Six free-turning rollers form a small rack on which a robot sets down flat packed goods, usually 0.2 kg and at most 2 kg, in a dry hall. They lie 30 mm apart between two plastic bars whose inner faces are 162 mm apart, and each bar has a blind 8 mm hole, 8.5 deep, for every roller. They should run without grease, and 240 are needed a year.

Without grease or bearings, the roller itself has to be the bearing, so it is turned in one piece from acetal rod with a spigot at each end. The spigots are 7.9 across in the 8 mm holes and 8 long, and so stay off the bottom. The body is 161.4 long, which leaves 0.6 of end play between the bars.

A 16 mm body at 30 mm pitch leaves gaps of 14 mm, small enough for flat goods to lie level. If one roller took the full 2 kg in its middle, it would sag 20 × 162³/(48 × 2,800 × 3,217) = 0.2 mm. The body's edges are chamfered 1 mm so that goods do not catch, and the spigots' ends 0.6 to find their holes.

The model, in FreeCAD:

```python
"""Rack roller."""

import FreeCAD as App
import Part
from FreeCAD import Vector

BOTH = (-1, 1)


def half_section(profile):
    """Half section of a turned piece. Each corner is (diameter, z) or (diameter, z, chamfer)."""
    corners = [Vector(p[0] / 2, 0, p[1]) for p in profile]
    points = []
    for k, (corner, given) in enumerate(zip(corners, profile)):
        if len(given) == 3:
            for step in (-1, 1):
                direction = (corners[(k + step) % len(corners)] - corner).normalize()
                points.append(corner + direction * given[2])
        else:
            points.append(corner)
    return Part.Face(Part.makePolygon(points + points[:1]))


RACK_DEEP = 186
RACK_BAR, RACK_ROLLER_D, RACK_SPIGOT = (12, 24), 16, (8, 8)
RACK_ROLLER_L = RACK_DEEP - 2 * RACK_BAR[0] - 0.6
RACK_ROLLER = [(0, -RACK_ROLLER_L / 2 - RACK_SPIGOT[1]), *[p for s in BOTH for p in [(RACK_SPIGOT[0] - 0.1, s * (RACK_ROLLER_L / 2 + RACK_SPIGOT[1]), 0.6), (RACK_SPIGOT[0] - 0.1, s * RACK_ROLLER_L / 2),
                                                                                    (RACK_ROLLER_D, s * RACK_ROLLER_L / 2, 1)][::-s]], (0, RACK_ROLLER_L / 2 + RACK_SPIGOT[1])]

roller = half_section(RACK_ROLLER).revolve(Vector(0, 0, 0), Vector(0, 0, 1), 360)

result = roller
Part.show(result)
```
